Design the hinge pin for a silent timing chain; 33.2 million a year.

Measured along the pin from the middle of the chain, seven toothed plates lie within 3.8 mm each way. Their holes are 2.47 mm. Four of the plates swing up to 15.7° at each sprocket. All need 0.02 to 0.10 mm of play. Beyond them, from 3.8 to 4.56 mm on each side, sits a side plate 0.76 mm thick with a 2.40 mm hole. The pin must not turn in the side plates, and they must never work off its ends.

One toothed plate presses on the pin with up to about 413 N over 1.03 mm of its length. Wear here lengthens the chain and upsets the engine's timing. Lubrication is hot oil mist only. The chain runs in a channel 12 mm wide. Pins are handled loose, in bulk, until assembly.

A single diameter of 2.42 mm does both jobs: 0.05 mm of play in the toothed plates and 0.02 mm of interference in the side plates. A plain rod also feeds through a centreless grinder and needs no turning end for end.

Bearing pressure is 413/(1.03 × 2.42) = 166 MPa with thin lubrication, so the surface must be hard. The pin is 16MnCr5, cropped and squared in a header, carburised all over, ground to 2.40 mm and given a 0.01 mm wear skin.

The press fit alone might creep, so both ends are staked after assembly. Each stands 0.75 mm proud and is spread to 2.65 mm, 0.125 mm beyond the hole's edge all round, with the rim rounded to R0.45. Overall length is 10.62 mm, inside the channel.

Masking the ends to keep them soft is impractical for loose pins in these numbers. Only the rims are spread, and whether the hard case takes that without cracking has to be tried.

CAD program (OpenSCAD, mm):

```openscad
// Pin. The pin with the rims of both ends staked.
//
// Z runs along the pin from one end; the middle of the chain is at Z = 5.31.

$fn = 96;

INNER_WIDTH = 7.6;
PIN_D = 2.42;
HEAD_D = 2.65;
HEAD_H = 0.75;
HEAD_R = 0.45;
GUIDE_T = 0.76;
PIN_L = INNER_WIDTH + 2 * (GUIDE_T + HEAD_H);

// Points of the rounded rim, its centre at height z, from angle a0 to a1
function rim(z, a0, a1) = [
    for (a = [a0 : 360 / $fn : a1])
        [HEAD_D / 2 - HEAD_R + HEAD_R * cos(a), z + HEAD_R * sin(a)]
];

rotate_extrude()
    polygon(concat(
        [[0, 0]],
        rim(HEAD_R, -90, 0),
        [
            [HEAD_D / 2, HEAD_H],
            [PIN_D / 2, HEAD_H],
            [PIN_D / 2, PIN_L - HEAD_H],
            [HEAD_D / 2, PIN_L - HEAD_H]
        ],
        rim(PIN_L - HEAD_R, 0, 90),
        [[0, PIN_L]]
    ));
```
